- Carries a motor controller on a drone's 40 mm arm tube, in rotor wash and rain; half of them hang upside down.
- Datum: tube axis, at the middle of a 30 x 18 mm slot in the tube's top; x toward the motor, z up.
- A 21 x 10.4 mm plug comes through that slot.
- Controller board: 94 x 42 mm, from x = -10; screws at x = -4 and 78, y = ±17.5. Parts hang up to 7.1 mm below it.
- Three 4.6 mm motor leads, 6.2 mm apart, plug in from the motor's end with the cover on.
- Cover: lies 3.6 mm above the board's underside; screws at x = -14 and 88, y = ±20.
- An 8 mm strap from below is screwed to each side at x = 12, z = 18.5; its flanks stand 48 mm apart.
- From x = 88 on, a cowl leaves 48.8 mm of width.
- 400 a year.

The tray needs a saddle below, posts inside and a spout into the tube. Powder printing in PA12 makes all that in one piece without a mould.

It is 110 x 48 mm with 1.8 mm walls. Posts 7.4 mm high keep the board's lowest parts 0.3 mm off the floor. The spout, 29.4 x 17.4 mm outside, drops into the tube's slot and keeps the tray from sliding. Its 27 x 15 mm opening passes the plug, and its rim stands 3 mm above the floor, so water on the floor stays out of the tube on its way to the drains.

The end toward the motor has a 20 mm gap. The three leads take 17 mm of it, and rain runs out there too. The other end has two notches, each 5 mm wide and 3 mm high: one at the top for the trays that hang upside down, and one at the level of the floor for the upright ones. Without the lower notch, an upright tray tilted that way by more than 1.6° would fill to the spout's rim, whose far edge is 107 mm from the gap, and spill into the tube. Under the floor the tray is hollowed out, but left solid where the strap's screws bite.

CAD program (build123d, mm):

```python
"""Controller tray. Saddled on the tube; its spigot leads the wires out of the tube, keeps it from sliding, and stands up against water.
The motor's plugs go in through the gap in its outer end, with the lid on. Rain runs out there, and through two notches in the inner end: at the floor when the tray is upright, at the top when it hangs upside down.
x counts from the motor's axis, so the middle of the tube's slot lies at x = -150."""

from build123d import *

PRINT_PLAY = 0.3  # a side, next to a printed face
PILOT = {2.2: 1.75, 2.9: 2.3}  # for thread-forming screws
TUBE_D = 40
ESC_X, ESC_HALF, ESC_Z, ESC_FLOOR, ESC_BOARD_Z = (-168, -58), 24, (14, 33), 22, 29.4
ESC_BAYS = ((-131, -98), (-95, -61))
ESC_LID_SCREWS = [(x, y) for x in (ESC_X[0] + 4, ESC_X[1] - 4) for y in (-20, 20)]
ESC_BOARD_SCREWS = [(x, y) for x in (-154, -72) for y in (-17.5, 17.5)]
ESC_STRAP_X, ESC_STRAP_Z = -138, 18.5
ESC_INLET_X, ESC_INLET = -150, (30, 18)  # the controller's XT90 plug passes it
X, Y, Z = Vector(1, 0, 0), Vector(0, 1, 0), Vector(0, 0, 1)
CUT = Mode.SUBTRACT


def at_x(x):
    return Plane.YZ.offset(x)


def at_z(z):
    return Plane.XY.offset(z)


def outline(points, plane=Plane.XY):
    """A closed outline; a third number rounds that corner."""
    with BuildSketch(plane) as sketch:
        Polygon(*[p[:2] for p in points], align=None)
        for p in points:
            if len(p) > 2:
                fillet(sketch.vertices().sort_by_distance((p[0], p[1], 0))[0], p[2])
    return sketch.sketch


def both_sides(half):
    """A half outline at +x and its mirror image."""
    return [*half, *((-p[0], *p[1:]) for p in reversed(half))]


def span(half):
    return -half, half


def block(x, y, z, mode=Mode.ADD):
    """A box between pairs of coordinates."""
    low, size = [min(p) for p in (x, y, z)], [abs(p[1] - p[0]) for p in (x, y, z)]
    add(Solid.make_box(*size, Plane(tuple(low))), mode=mode)


def bosses(points, along, d, length, mode=Mode.ADD):
    add([Solid.make_cylinder(d / 2, length, Plane(p, z_dir=along)) for p in points], mode=mode)


def holes(points, along, d, depth):
    bosses(points, along, d, depth, CUT)


def lifted(points, z):
    return [(x, y, z) for x, y in points]


def inlet_shape(x, z, less):
    with BuildSketch(at_z(z)) as sketch:
        with Locations((x, 0)):
            SlotOverall(*(size - 2 * less for size in ESC_INLET))
    return sketch.sketch


(x0, x1), (z0, z1) = ESC_X, ESC_Z
with BuildPart() as tray:
    extrude(outline([(x0, -ESC_HALF, 3), (x1, -ESC_HALF, 3), (x1, ESC_HALF, 3), (x0, ESC_HALF, 3)], at_z(z0)), z1 - z0)
    extrude(outline(both_sides([(21.5, 2), (ESC_HALF - 1, z0)]), at_x(x0 + 1)), 5)
    holes([(x0, 0, 0)], X, TUBE_D, x1 - x0)
    block((x0 + 1.8, x1 - 1.8), span(ESC_HALF - 1.8), (ESC_FLOOR, z1), CUT)
    for bay in ESC_BAYS:
        block(bay, span(ESC_HALF - 1.8), (z0, ESC_FLOOR - 1.5), CUT)
    bosses(lifted(ESC_LID_SCREWS, ESC_FLOOR), Z, 6.4, z1 - ESC_FLOOR)
    bosses(lifted(ESC_BOARD_SCREWS, ESC_FLOOR), Z, 5, ESC_BOARD_Z - ESC_FLOOR)
    extrude(inlet_shape(ESC_INLET_X, ESC_FLOOR - 5.5, PRINT_PLAY), 8.5)
    extrude(inlet_shape(ESC_INLET_X, ESC_FLOOR - 5.5, 1.5), 8.5, mode=CUT)
    holes(lifted(ESC_LID_SCREWS, z1), -Z, PILOT[2.9], 9)
    holes(lifted(ESC_BOARD_SCREWS, ESC_BOARD_Z), -Z, PILOT[2.2], 6.5)
    for s in (1, -1):
        holes([(ESC_STRAP_X, s * ESC_HALF, ESC_STRAP_Z)], -s * Y, PILOT[2.9], 9)
    block((x1 - 2, x1), span(10), (ESC_FLOOR, z1), CUT)
    for z in (ESC_FLOOR, z1 - 3):  # the inner end's drains, upright and upside down
        block((x0, x0 + 2), span(2.5), (z, z + 3), CUT)

result = tray.part
```
